Design the sole spring of a left prosthetic foot. x runs from the toe tip, heights from the ground at the ball.

- Shell cavity: 240 mm long, 74 mm wide at the ball. A 9 mm web beside the big toe lies 17 mm medial of centre and reaches x 32.
- Ground load 1,729 N, two million cycles, at x 75 or at x 221, where the heel stands about 8 mm high.
- A rubber wedge supports it from above, x 153 to 194, in a glued cradle whose floor is 15.3 mm high. The cradle must be located.
- A forefoot spring lies over the toe, underside 6.9 mm high at x 60 and 8.0 at x 79. Rubber is cast between them, x 35 to 87, and must be filled and vented from below.
- Locating posts, 3.9 mm, come down at x 54 and 70, 13 mm either side.
- Both sides of the toe must move separately.
- Salt water; 3,000 yearly.

The heel sets the thickness. Behind the wedge the ground load has a 27 mm lever: 46.7 N m on 48 mm × 2.87²/6 is about 710 MPa. Under the wedge the moment still grows. If the sole pivots on the middle of the toe's rubber, x 61, the wedge pushes with 1,729 × 160/113 = 2,450 N. Spread evenly over its 41 mm, that balances the ground load 29 mm further forward, where the lever is 27 + 29/2 = 41.5 mm: 71.8 N m on 46 mm × 3.1²/6 is about 970 MPa. A carbon fibre epoxy laminate bears about 1,500 MPa in a single bend, so I lay it up, cure it in a matched tool and rout it from both sides. Two million bends at 65% of that strength are not proven by this sum: sample soles must pass them on the wedge before the foot is released. It is 4.2 mm thick at the ball, 3.1 at the arch and 1.8 at the heel tip, where little moment is left.

A notch 11.5 mm wide and 34 mm deep clears the toe web. A central slit runs to x 136 and ends in a 3.5 mm relief, so the toe's two sides bend separately.

Rubber enters by two oval ports and vents through four small holes, all countersunk at 60° from below, so that it sets as rivet heads. Four sockets, only 1.2 mm deep, take the posts without piercing the sole. Two 5 mm studs, cured onto the arch, locate the cradle without a hole in the stressed laminate.

The part in CadQuery (millimetres):

```python
"""Base spring."""

import math
import cadquery as cq

LENGTH = 235
SLIT_W, SLIT_MOUTH, SLIT_RELIEF = 2, 3.8, 3.5
SLIT_STEP, SLIT_STEP_L = 63, 4
BALL, HEEL = (75, 0), (221, 7.8)  # where it meets the ground
BASE_UNDER = [(-1, 8.4), (19, 4.5), (41, 1.7), BALL, (94, 0.8), (117, 3.5), (140, 7.8), (155, 10.2), (172, 11.1), (193, 9.7), (208, 8.3), HEEL, (236, 9.3)]
BASE_TOP = [(-1, 12), (19, 8.4), (41, 5.7), (75, 4.2), (94, 5), (117, 7.4), (140, 11.1), (155, 13.4), (172, 14.2), (193, 12.6), (208, 10.8), (221, 9.9), (236, 11.1)]
BASE_LATERAL = [(1, -8), (6, -13.5), (14, -19), (26, -25), (42, -30), (73, -33.5), (104, -29.5), (135, -25), (168, -22.8), (205, -24.3), (220, -22.3), (231, -15.5)]
BASE_MEDIAL = [(0, 33), (20, 35.6), (45, 36.6), (80, 33.4), (104, 29), (135, 24.2), (168, 22.8), (205, 24.3), (220, 22.3), (231, 15.5)]
TOE_R, HEEL_EDGE_R = 3, 0.7
SANDAL_Y, SANDAL_W, SANDAL_DEPTH, SANDAL_R = 17.3, 11.5, 34, 4
BASE_SLIT_END = 136
PORT_X, PORT_Y, PORT_L, PORT_W, PORT_THROAT = 81, 11.5, 11.5, 5.5, 3.5
VENTS, VENT_D, VENT_MOUTH = [(42, 7), (81.5, 19.7)], 2, 3.2
COUNTERSINK = 60
STUD_D, STUD_SUNK = 5, 0.2  # two studs, cured onto the arch's unbroken skin, locate the cradle, and end under its floor's top
POSTS = [(54, 13), (70, 13)]
POST_HOLE = 4
SOCKET_DEPTH = 1.2
LEAD_IN = 0.4
WEDGE_FLOOR_Z = 15.3
WEDGE_FOOT = [((153.3, WEDGE_FLOOR_Z), (194, WEDGE_FLOOR_Z), 17.4, 17.2), ((153.9, 17.4), (193.4, 18.4), 16.9, 16.6)]  # it flares under the cradle's rim
CELL_PITCH = (11.4, 10.2)
FAR = 60  # how far tool bodies reach past the piece


def both_sides(places):
    return [(x, side * y) for x, y in places for side in (1, -1)]


def face_line(span):
    """One face of a spring from the side: a smooth free span."""
    return cq.Edge.makeSpline([cq.Vector(x, 0, z) for x, z in span])


BASE_FACES = face_line(BASE_UNDER), face_line(BASE_TOP)


def between(under, top):
    """The body that lies between two faces, seen from the side."""
    return (
        cq.Workplane("XZ", origin=(0, FAR, 0))
        .spline(under)
        .lineTo(*top[-1])
        .spline(top)
        .moveTo(*top[0])
        .lineTo(*under[0])
        .wire()
        .extrude(2 * FAR)
    )


def height(line, x):
    """The z of a face at x."""
    low, high = 0.0, 1.0
    for _ in range(40):
        middle = (low + high) / 2
        if line.positionAt(middle).x < x:
            low = middle
        else:
            high = middle
    return line.positionAt((low + high) / 2).z


def slit(start, step, end):
    """A slit: wide at the toe, narrow behind the step, with a round relief at its end."""
    wide, narrow = SLIT_MOUTH / 2, SLIT_W / 2
    half = [(start, wide), (step, wide), (step + SLIT_STEP_L, narrow), (end, narrow)]
    return (
        cq.Workplane("XY", origin=(0, 0, -FAR))
        .polyline([(x, -y) for x, y in half] + half[::-1])
        .close()
        .extrude(2 * FAR)
        .union(cq.Workplane("XY", origin=(end, 0, -FAR)).circle(SLIT_RELIEF / 2).extrude(2 * FAR))
    )


def sunk_flank(x, throat, mouth):
    """The flank of a countersunk opening in the sole at x, from under the sole to just over it."""
    under, top = (height(face, x) for face in BASE_FACES)
    flare = math.tan(math.radians(COUNTERSINK / 2))
    return [(mouth / 2 + flare, under - 1), (throat / 2, under + (mouth - throat) / 2 / flare), (throat / 2, top + 0.5)]


def round_room(x, y, throat, mouth):
    """A round countersunk opening."""
    flank = sunk_flank(x, throat, mouth)
    return (
        cq.Workplane("XZ", origin=(x, y, 0))
        .polyline([(0, flank[0][1]), *flank, (0, flank[-1][1])])
        .close()
        .revolve(360, (0, 0), (0, 1))
    )


def port_room(side):
    flank, straight = sunk_flank(PORT_X, PORT_THROAT, PORT_W), (PORT_L - PORT_W) / 2
    port = (
        cq.Workplane("XZ", origin=(PORT_X, side * PORT_Y + straight, 0))
        .polyline(flank + [(-x, z) for x, z in flank[::-1]])
        .close()
        .extrude(2 * straight)
    )
    for y in (side * PORT_Y - straight, side * PORT_Y + straight):
        port = port.union(round_room(PORT_X, y, PORT_THROAT, PORT_W))
    return port


def socket_z(x):
    return height(BASE_FACES[1], x) - SOCKET_DEPTH


def stud_places():
    """Under the wedge's front and rear middle cells."""
    middle = (WEDGE_FOOT[0][0][0] + WEDGE_FOOT[0][1][0]) / 2
    return [(middle + i * CELL_PITCH[0], 0) for i in (-1, 1)]


def stud(x, y):
    return (
        cq.Workplane("XY", origin=(x, y, WEDGE_FLOOR_Z - STUD_SUNK))
        .circle(STUD_D / 2)
        .extrude(-(WEDGE_FLOOR_Z - height(BASE_FACES[1], x) + 1))
        .faces(">Z")
        .edges()
        .chamfer(LEAD_IN)
    )


def base_blank():
    """The sole: three toe prongs, ball, waist and heel."""
    sandal = (
        cq.Workplane("XY")
        .box(2 * SANDAL_DEPTH, SANDAL_W, 2 * FAR)
        .edges("|Z")
        .fillet(SANDAL_R)
        .translate((0, SANDAL_Y, 0))
    )
    return (
        cq.Workplane("XY", origin=(0, 0, -FAR))
        .spline(BASE_LATERAL)
        .threePointArc((LENGTH, 0), BASE_MEDIAL[-1])
        .spline(BASE_MEDIAL)
        .moveTo(*BASE_MEDIAL[0])
        .lineTo(0, 0)
        .lineTo(*BASE_LATERAL[0])
        .wire()
        .extrude(2 * FAR)
        .cut(sandal)
        .cut(slit(-1, SLIT_STEP, BASE_SLIT_END))
        .edges("|Z")
        .edges(cq.selectors.BoxSelector((-1, -FAR, -FAR), (TOE_R, FAR, FAR)))
        .fillet(TOE_R)
    )


spring = (
    base_blank()
    .intersect(between(BASE_UNDER, BASE_TOP))
    .edges()
    .filter(lambda e: e.Center().x > BASE_MEDIAL[-1][0] + 1)
    .fillet(HEEL_EDGE_R)
)
for x, y in stud_places():
    spring = spring.union(stud(x, y))
for side in (1, -1):
    spring = spring.cut(port_room(side))
for x, y in both_sides(VENTS):
    spring = spring.cut(round_room(x, y, VENT_D, VENT_MOUTH))
for x, y in both_sides(POSTS):
    socket = cq.Workplane("XY", origin=(x, y, socket_z(x))).circle(POST_HOLE / 2).extrude(2 * SOCKET_DEPTH)
    spring = spring.cut(socket)

result = spring
```
